- Covers the front of a robot's neck; three infrared range sensors look through it for table edges 450 mm ahead, between 600 and 750 mm high.
- Datum in mm: floor at the robot's centre; x sideways, y rearward, z up.
- Screws of 2.9 mm come from behind, through a bracket whose front face is at y 24, at x ±17, z 800.
- Rear neck cover: meets it at y 18.
- A 6 mm shaft crosses at y 18, z 876. The head swings round it and leaves a radius of 24.5, 109 wide. Upright, the head's lower edge is 30 in front of the shaft and 74 below it; it tilts from 15° forward to 55° back, and its drive slips at 2 N m.
- A 5 mm cable leaves through the top and swings with the head.
- The lower end fills a slot in the chest, 106 wide at the bottom, down to z 693.
- Sensor board: 80 × 16 × 1.6, chips 33 apart, 1 high and 5.5 above the board's middle, centred near z 722 and aimed 6° up; each chip sees a 27° cone.
- Fingers must not be trapped.
- 2,000 a year.

The sensors decide the material: black polycarbonate that passes infrared, injection moulded with a 2.2 mm wall.

Aimed 6° up, a 27° cone would look mostly over a table. The lower tongue leans back 18° more than the board, so the plastic before each chip is a prism. It bends the cone down to between 8° above level and 19° below, which at 450 mm covers about 570 to 785 mm. The plastic there is 1.6 mm thick on the sensor's axis, with 0.4 mm of air under it. A recess of 80.2 × 16.2 mm sets the board's angle.

Round the shaft the top is a barrel of 23 mm radius, so the gap to the head stays the same as it nods and can't close on a finger there. Lower down it can, so the cover alone doesn't keep fingers safe: the head's lower edge is some 45 mm from it when the head leans 20° back, but only about 4 mm at 15° forward. The drive's clutch holds the pinch to about 25 N at that edge, 80 mm from the shaft, and to twice that halfway up, but it doesn't let the finger go. The cover can't draw back far enough: 25 mm of room for a finger would put its wall at y 33, behind the bracket's face. So the tilt drive's designer is asked to have the drive lean the head back by 20° at once when the encoder on the head's shaft shows that the head has stopped short on the way forward. The motor can't show it: the clutch slips before the motor stalls. Those 20° open the gap by 28 mm at the edge and by 14 mm halfway up, which frees the finger. The cover is 106 mm wide at its rear edge and narrows by 1° a side toward the front, for draft. A 10 mm slot in the top lets the cable swing.

The screws cut their thread in two bosses. The mould opens forward.

The model, in CadQuery:

```python
"""Neck front. Of black PC that passes infrared: three range sensors look through its tongue."""

import math
import cadquery as cq

SIDES = (1, -1)
FAR = 1200
SEAM = 0.4  # gap between two shells
TAPE = 0.1  # bond line
DRAFT = math.tan(math.radians(1))
CORE_DRAFT = math.tan(math.radians(0.7))
BOARD = 1.6
RANGE_PITCH = 33
PIVOT = cq.Vector(0, 18, 876)
NECK_HALF, NECK_WALL, BARREL_R, TONGUE_Z, TONGUE_R = 53, 2.2, 23, 693, 14
NECK = [(-25, 662), (-43, 672), (-35, 699), (-23, 726), (-9, 752), (4, 775), (13, 801), (10, 828), (1, 853),
        *((PIVOT.y - BARREL_R * math.cos(math.radians(a)), PIVOT.z + BARREL_R * math.sin(math.radians(a))) for a in range(0, 181, 30)),
        (47, 852), (54, 820), (58, 785), (58, 750), (35, 705), (0, 672)]
NECK_UNDER = [(-26, 650), (-26, 692), (7, 752), (11, 764), (120, 764), (120, 650)]  # where it is open, inside the shoulder
NECK_SCREW = 17, 800  # x, z
TONGUE_BEVEL, TONGUE_END = 1.5, (-36.4, 696, -25)  # a spot on the front wall: y, z, and the degrees that it faces down
NECK_RANGE, RANGE_WINDOW, RANGE_GAP = (-24.8, 722, -6), 1.6, 0.4  # the range sensors' line of sight, the cover's thickness over them, and the air under it
RANGE_RIBS, CABLE_SLOT = (9, 24, 40.2), 10  # x; the width of the head cable's way through neck and head
YOKE_Y = 24
SHAFT_D = 6
RANGE_BOARD = 80, 16
RANGE_EYE = 5.5
RANGE_CHIP = (4.4, 2.4, 1)
SCREW = 2.9


def rounded(width, low, high, r, z=0.0):
    """A rounded rectangle, centred in x and from low to high in y, at height z."""
    return cq.Sketch().rect(width, high - low).vertices().fillet(r).moved(cq.Location(cq.Vector(0, (low + high) / 2, z)))


def tapered(plane, width, low, high, r, length, taper=0.0):
    """The same outline drawn out from the plane; it grows by taper a side."""
    g = taper * abs(length)
    return cq.Workplane(plane).placeSketch(
        rounded(width, low, high, r),
        rounded(width + 2 * g, low - g, high + g, max(r + g, 0.5), length),
    ).loft(ruled=True)


def under_wall(spot, depth, x=0.0, up=0.0):
    """A plane at that depth under a spot of the front wall; its z points in and its y up."""
    y, z, down = spot
    a = math.radians(down)
    plane = cq.Plane((0, y, z), (-1, 0, 0), (0, math.cos(a), math.sin(a)))
    return cq.Plane(plane.toWorldCoords((x, up, depth)), plane.xDir, plane.zDir)


def seat(plane, width, high, r, length, taper=0.1):
    """A rounded rectangle drawn out from a slanted plane. It spreads so that the mould opens along y."""
    g, drift = taper * abs(length), length * plane.yDir.y / plane.zDir.y
    return cq.Workplane(plane).placeSketch(
        rounded(width, -high / 2, high / 2, r),
        rounded(width + 2 * g, min(drift, 0) - high / 2 - g, max(drift, 0) + high / 2 + g, r + g, length),
    ).loft(ruled=True)


def boss(at, length=40):
    r = 2.2 * SCREW / 2
    return cq.Solid.makeCone(r, r + CORE_DRAFT * length, length, at, cq.Vector(0, -1, 0))


def pilot(at, depth):
    """The cored hole for a thread-forming screw."""
    r, length = 0.82 * SCREW / 2, depth + 1
    return cq.Solid.makeCone(r, r - CORE_DRAFT * 0.75 * length, length, at + cq.Vector(0, 1, 0), cq.Vector(0, -1, 0))


def faired(points, count=56):
    """Even steps along the smooth closed curve through the points."""
    curve = cq.Edge.makeSpline([cq.Vector(*p) for p in points], periodic=True)
    return [(p.x, p.y) for p in curve.positions([k / count for k in range(count)])]


def inset(points, t):
    """A closed, clockwise outline, moved in by t."""
    out = []
    for a, p, b in zip(points[-1:] + points[:-1], points, points[1:] + points[:1]):
        a, v, b = cq.Vector(*a), cq.Vector(*p), cq.Vector(*b)
        way = ((v - a).normalized() + (b - v).normalized()).normalized()
        out.append((p[0] + t * way.y, p[1] - t * way.x))
    return out


def ring(x, points, lean=0.0):
    """The closed curve through a side outline, at x; lean turns its plane about the upright through the pivot."""
    curve = cq.Edge.makeSpline(
        [cq.Vector(x + lean * (y - PIVOT.y), y, z) for y, z in points],
        periodic=True,
        parameters=list(range(len(points) + 1)),
    )
    return cq.Wire.assembleEdges([curve])


def neck_opening(t=0.0):
    """The tongue's outline, seen from the front."""
    plane = cq.Plane((0, 62, 0), (1, 0, 0), (0, -1, 0))
    return tapered(plane, 2 * (NECK_HALF + SEAM - t) + 1.2, TONGUE_Z - 1.2 + t, 960, TONGUE_R - t, 130, -CORE_DRAFT)


def neck_form(t=0.0):
    """The neck, with the draft of its front cover."""
    outline = faired(NECK, 64)
    steps = [(t, t)] if t else [(0, 3), (0.4, 1.5), (1.5, 0.4), (3, 0)]  # in from the side, and in from the outline
    rings = [ring(s * (NECK_HALF - dx), inset(outline, d), s * DRAFT) for s in SIDES for dx, d in steps[::s]]
    return cq.Workplane(obj=cq.Solid.makeLoft(rings, True)).intersect(neck_opening(t + SEAM / 2))


RANGE_SEAT = under_wall(NECK_RANGE, RANGE_WINDOW + RANGE_GAP + RANGE_CHIP[2] - TAPE, up=-RANGE_EYE)


def range_recesses():
    """The range board's seat, and a window before each of its sensors. The tongue leans back 18 degrees more than the board, so each window is a prism,
    which turns the sensor's cone down to between 8 degrees above and 19 below the level: 450 ahead it covers the heights of chest and shoulder."""
    windows = [seat(under_wall(NECK_RANGE, RANGE_WINDOW, x=k * RANGE_PITCH), RANGE_CHIP[0] + 1, RANGE_CHIP[1] + 1, 0.5, 2) for k in (-1, 0, 1)]
    return [seat(RANGE_SEAT, RANGE_BOARD[0] + 0.2, RANGE_BOARD[1] + 0.2, 1, 3), *windows]


def tongue_bevel():
    """What the bevel takes off the tongue's lower end."""
    plane, width = under_wall(TONGUE_END, TONGUE_BEVEL), 2 * NECK_HALF
    low = (TONGUE_Z - plane.origin.z) / plane.yDir.z
    keep = tapered(under_wall(TONGUE_END, TONGUE_BEVEL + 1), width + 2, low - 1, 60, TONGUE_R + 2, -6, -1)
    return tapered(plane, width + 10, low - 5, low + TONGUE_R + 4, 1, -4).cut(keep)


screws = [cq.Vector(s * NECK_SCREW[0], YOKE_Y, NECK_SCREW[1]) for s in SIDES]
ribs = [
    tapered(
        cq.Plane(RANGE_SEAT.toWorldCoords((s * x, 0, BOARD)), (1, 0, 0), (0, -1, 0)),
        1.2, -RANGE_BOARD[1] / 2 - 2, RANGE_BOARD[1] / 2 + 2, 0.5, 12, CORE_DRAFT,
    )
    for x in RANGE_RIBS for s in SIDES
]

front = cq.Workplane().box(2 * FAR, FAR, 2 * FAR, centered=(True, False, True)).translate((0, PIVOT.y - SEAM / 4 - FAR, 0))
under = cq.Workplane("YZ").polyline(NECK_UNDER).close().extrude(FAR, both=True)
cover = neck_form().intersect(front).cut(under)
for at in screws:
    cover = cover.union(boss(at, 8))

hollow = neck_form(NECK_WALL)
for tool in [*(boss(at) for at in screws), *ribs]:
    hollow = hollow.cut(tool)
cover = cover.cut(hollow)

for tool in [*(pilot(at, 9) for at in screws), *range_recesses(), tongue_bevel()]:
    cover = cover.cut(tool)

# shaft and cable
shaft = cq.Workplane("YZ", origin=(-60, PIVOT.y, PIVOT.z)).circle((SHAFT_D + 1.5) / 2).extrude(120)
cable = cq.Workplane().box(CABLE_SLOT, 2 * FAR, FAR, centered=(True, True, False)).translate((0, 0, PIVOT.z - 6))
cover = cover.cut(shaft).cut(cable)

result = cover
```
